A 235 g camera drone needs something to stand on. Beginners fly it, so most landings are hard and many are crooked.

- Datum: x aft, y right, z up; the ground is z 0.
- It fits under a flat belly at z 41.2, 1.2 mm thick, with 2.2 mm holes at x −21 and 9, y 0.
- 1.4 mm screws, 8 long, with 2.7 mm heads 1.15 high, pass upward at x ±12, y ±8.55. Heads must bear at z 40.
- A downward lens sits at x −32.3, y 0: stay aft of x −29 near the centre.
- The battery's latch needs a thumb's room aft of x 35.
- Load: 50 N upward, all on one side.
- Room: x ±60, y ±60.
- Grass, damp, cold mornings. 50,000 a year.

All 50 N may land on one side, and the part is thin and long, so I use glass-filled nylon rather than ABS.

Two runners, 105 × 12.8 mm, stand 92.4 mm apart between their ridges. Two struts a side drop to them at 45° from a 3.2 mm top plate. Shared evenly, that is 25 N a strut at a sideways lever of 41.6 mm. The rear strut has it worse, since its foot also lies 31 mm aft of its root. At 45° its load splits into 17.7 N square to the strut, 65.5 mm out along it, and 17.7 N up its slope, 31 mm to one side. Its root is 3.54 mm thick. If it were 6.9 mm wide, measured square to its length, it would see 1,160 / 14.4 + 550 / 28 = 100 MPa, against roughly 100 MPa for moist material: no margin. So I make it 9.7 mm wide, which brings this to 1,160 / 20.3 + 550 / 56 = 67 MPa, and the front strut is as much wider. The extra 3 mm lies at each strut's aft edge, away from the lens and clear of the screws. Landings on a runner's end add to it, so drop tests must settle it. Toward the runner the moment falls, so the strut thins to 2.4 mm.

The runners are hollow below, with a rib along the middle that runs out toward the ends. Four ears take the screws, whose heads sink into 2 mm counterbores. Two tapered pegs locate the part.

The plate spans x −28 to 15, clear of lens and latch. Nothing is undercut, so two plain mould halves form it.

The model, in build123d:

```python
"""Skid frame."""

from math import radians, tan
from build123d import *

WALL, THIN_WALL = 1.2, 1
DRAFT = 1
SMALL_CLEAR_D = 1.6
SMALL_SINK_D = 3.1
ROOT_RIBS = (7, 9.5, 12, 16)
BELLY_SCREW_Y = 8.55
BELLY_SCREWS, SKID_SCREWS = ([(x, s * BELLY_SCREW_Y) for x in places for s in (-1, 1)] for places in ((-34, 46), (-ROOT_RIBS[2], ROOT_RIBS[2])))
BELLY_Z = 41.2
SKID_TOP_HALF, STRUT_BEVEL = 4.6, 8
SKID_T, SKID_DEPTH = 3.2, (5, 3.4)  # the top plate; a strut at its root and at its foot
SPINE_W, SPINE_X = 4, (-47, -18, 26, 50)  # a rib in each runner's hollow, which runs out toward the ends
RUNNER_X, RUNNER_Y, RUNNER_EDGE, RUNNER_H = (-51, 54), (40, 46.2, 52.8), 1, 3
STRUTS = [[(2, -28.2, -18), (22, -21.1, -11.4), (45, -11.6, -1.6)], [(2, -6.5, 3.8), (22, 4.9, 15.2), (45, 24.2, 34.5)]]
SKID_EAR_D, SKID_PEGS, SKID_PEG_D = 5.4, (-21, 9), 2  # four ears are screwed through the belly into the chassis


def profile(plane, points, radius=0):
    """A polygon on the plane, as a sketch."""
    turn = sum(a[0] * b[1] - b[0] * a[1] for a, b in zip(points, [*points[1:], points[0]]))
    with BuildSketch(plane) as sketch:
        Polygon(*(points if turn > 0 else points[::-1]), align=None)
        if radius:
            fillet(sketch.vertices(), radius)
    return sketch.sketch


def corners(x0, x1, y0, y1):
    return [(x0, y0), (x1, y0), (x1, y1), (x0, y1)]


def cone(at, way, d, length, draft=DRAFT):
    """A boss or core pin that is d across at its foot and narrows along way."""
    foot, head = d / 2, d / 2 - length * tan(radians(draft))
    plane = Plane(origin=at, z_dir=way)
    return Solid.make_cone(foot, head, length, plane) if draft else Solid.make_cylinder(foot, length, plane)


def facing(at, way):
    """A screw hole's place: its mouth lies at this point and looks along way."""
    return Plane(origin=at, z_dir=way).location


def skid_underside():
    """The skid's underside from the centre plane outward, seen from the front: top plate, strut at 45 degrees, hollow runner."""
    inner, ridge, outer = RUNNER_Y
    knee, hollow = SKID_TOP_HALF + SKID_T - SKID_DEPTH[0], RUNNER_H - THIN_WALL
    return [(0, BELLY_Z - SKID_T), (knee, BELLY_Z - SKID_T), (SKID_TOP_HALF + BELLY_Z - SKID_DEPTH[1] - 6, 6), (inner, 0), (inner + 1.2, 0), (ridge - 0.8, hollow), (ridge + 0.8, hollow), (outer - 1.2, 0), (outer, 0)]


def skid_ears():
    """Their undersides."""
    with BuildSketch(Plane.XY.offset(BELLY_Z - SKID_T)) as ears:
        with Locations(*{(x, 0) for x, _ in SKID_SCREWS}):
            SlotCenterToCenter(2 * BELLY_SCREW_Y, SKID_EAR_D, rotation=90)
    return ears.sketch


inner, ridge, outer = RUNNER_Y
under, bevel = skid_underside(), 6 * tan(radians(STRUT_BEVEL))
with BuildPart() as skid:
    for rows in STRUTS:
        sections = []
        for y, front, rear in rows:
            z = BELLY_Z + SKID_TOP_HALF - sum(SKID_DEPTH) / 2 - y
            sections.append(profile(Plane.XZ.offset(-y), [(front - bevel, z - 6), (rear + bevel, z - 6), (rear - bevel, z + 6), (front + bevel, z + 6)]))
        loft(sections)
    top = corners(STRUTS[0][0][1], SKID_SCREWS[-1][0] + SKID_EAR_D / 2 + 0.5, -SKID_TOP_HALF, SKID_TOP_HALF)
    extrude(profile(Plane.XY.offset(BELLY_Z), top), -SKID_DEPTH[0] - 1, taper=-DRAFT)
    slope = [(outer, WALL), (ridge, RUNNER_H - 0.5), (SKID_TOP_HALF + BELLY_Z - 2, 2), (SKID_TOP_HALF, BELLY_Z), (0, BELLY_Z)]
    extrude(profile(Plane.YZ, under + slope), 60, both=True, mode=Mode.INTERSECT)
    runner = [*under[3:], (outer, RUNNER_EDGE), (ridge + 1, RUNNER_H), (ridge - 1, RUNNER_H), (inner, RUNNER_EDGE)]
    extrude(profile(Plane.YZ.offset(RUNNER_X[0]), runner), RUNNER_X[1] - RUNNER_X[0])
    roof = RUNNER_H - THIN_WALL + 0.2
    extrude(profile(Plane.XZ.offset(-ridge), list(zip(SPINE_X, (roof, 0, 0, roof)))), SPINE_W / 2, both=True)
    mirror(about=Plane.XZ)
    extrude(skid_ears(), SKID_T, dir=(0, 0, 1), taper=DRAFT)
    for x in SKID_PEGS:
        add(cone((x, 0, BELLY_Z), (0, 0, 1), SKID_PEG_D, WALL, 8))
    with Locations(*[facing((x, y, BELLY_Z - SKID_T), (0, 0, -1)) for x, y in SKID_SCREWS]):
        CounterBoreHole(SMALL_CLEAR_D / 2, SMALL_SINK_D / 2, SKID_T - WALL, SKID_T)

result = skid.part
```
